The travel wheels of a solar cleaning robot split lengthwise into two like halves, so that a worn one can be changed on its axle. This part is the tread of one half; 2400 are needed a year.

- Half rim: 100 diameter, 80 wide, ending 0.5 mm above the plane through the axle.
- Five flutes run along the rim, 3 wide and 1 deep, at 30, 60, 90, 120 and 150 degrees from that plane.
- Two round sinks, 9.5 diameter and 1.5 deep, lie at the crown, 30 mm either side of the middle.
- A clamping screw lies 14.5 mm beside the crown line, at mid-width. Screw and key need a 9.5 mm way in, square to the split.
- Rolling radius under load: 60 mm. The weight flattens the tread by about 0.3.
- Load 200 N and 8 N m, on aluminium frame edges with dust and dew.
- Full sun all year.

Sun and weather point to EPDM. It is pressed and cured directly on the half rim, so there is no separate tyre to slip or to glue. The rim must first be blasted and given a bonding primer for EPDM on aluminium. Half a band doesn't grip its rim as a closed ring does, and without the bond its ends would lift, whatever the flutes and plugs hold.

The free diameter is 120.6: with 0.3 of flattening, the wheel rolls at a radius of 60. That leaves 10.3 mm of rubber. It fills the rim's flutes, which take the torque: 8 N m is only 160 N at the rim. Plugs in the two sinks hold it sideways.

Three grooves run round the tread, 4 wide and 3.3 deep at a pitch of 20, to give dust and dew somewhere to go. The middle one crosses the screw's 9.5 mm hole, which a pin in the mould keeps open. The outer edges are rounded by 3. The band stops at the same plane as its rim, so two halves close with a 1 mm joint.

The part in FreeCAD (millimetres):

```python
"""Wheel tyre."""

import FreeCAD as App
import Part
from FreeCAD import Vector

WHEEL_D = 120
WHEEL_W = 80
WHEEL_RIM_D = 100
TYRE_SET = 0.3  # how far the weight flattens a tyre
TREAD_GROOVES, TREAD_PITCH, TREAD_W, TREAD_DEEP, TYRE_R = 3, 20, 4, 3, 3
HUB_JOINT = 1
RIM_GROOVE_W = 3
RIM_GROOVE_DEEP = 1
RIM_FLUTES, RIM_SINK_DEEP, RIM_SINK_AT = 5, 1.5, 30  # on a half wheel they run lengthwise, and two sinks hold the tyre sideways
PINCH_Y = 14.5
PINCH_SEAT = 6
PINCH_SINK_D = 9.5

X_AXIS = Vector(1, 0, 0)
Y_AXIS = Vector(0, 1, 0)
Z_AXIS = Vector(0, 0, 1)


def tyre(outside, inside, width, keys, shoulder=TYRE_R):
    base = Vector(0, 0, -width / 2)
    band = Part.makeCylinder(outside / 2, width, base)
    band = band.makeFillet(shoulder, [e for e in band.Edges if isinstance(e.Curve, Part.Circle)])
    band = band.cut(Part.makeCylinder(inside / 2, width, base))
    return band.multiFuse(keys).removeSplitter()


HUB_SCREW = Vector(PINCH_Y, PINCH_SEAT, 0)  # its key goes in through the tread's middle groove
RIM_SINKS = [Vector(0, WHEEL_RIM_D / 2 - RIM_SINK_DEEP, end * RIM_SINK_AT) for end in (-1, 1)]


def rim_flutes():
    pitch = 180 / (RIM_FLUTES + 1)
    corner = Vector(WHEEL_RIM_D / 2 - RIM_GROOVE_DEEP, -RIM_GROOVE_W / 2, -WHEEL_W / 2)
    flute = Part.makeBox(2 * RIM_GROOVE_DEEP, RIM_GROOVE_W, WHEEL_W, corner)
    return [flute.rotated(Vector(0, 0, 0), Z_AXIS, (i + 1) * pitch) for i in range(RIM_FLUTES)]


def tread_groove(z):
    """A slot across the tread's surface, turned around the wheel."""
    r = TREAD_W / 2
    inner = Vector(WHEEL_D / 2 - TREAD_DEEP + r, 0, z)
    outer = Vector(WHEEL_D / 2 + TREAD_DEEP - r, 0, z)
    up = Z_AXIS * r
    out = X_AXIS * r
    slot = Part.Wire([
        Part.Arc(inner + up, inner - out, inner - up).toShape(),
        Part.LineSegment(inner - up, outer - up).toShape(),
        Part.Arc(outer - up, outer + out, outer + up).toShape(),
        Part.LineSegment(outer + up, inner + up).toShape(),
    ])
    return Part.Face(slot).revolve(Vector(0, 0, 0), Z_AXIS, 360)


def make_wheel_tyre():
    """One half, cured on its half of the hub."""
    keys = rim_flutes()
    for sink in RIM_SINKS:
        keys.append(Part.makeCylinder(PINCH_SINK_D / 2, 2 * RIM_SINK_DEEP, sink, Y_AXIS))
    band = tyre(WHEEL_D + 2 * TYRE_SET, WHEEL_RIM_D, WHEEL_W, keys)
    for i in range(TREAD_GROOVES):
        band = band.cut(tread_groove((i - (TREAD_GROOVES - 1) / 2) * TREAD_PITCH))
    half = Part.makeBox(2 * WHEEL_D, WHEEL_D, 2 * WHEEL_W, Vector(-WHEEL_D, HUB_JOINT / 2, -WHEEL_W))
    band = band.common(half)
    band = band.cut(Part.makeCylinder(PINCH_SINK_D / 2, WHEEL_D, HUB_SCREW, Y_AXIS))
    return band.removeSplitter()


result = make_wheel_tyre()
Part.show(result)
```
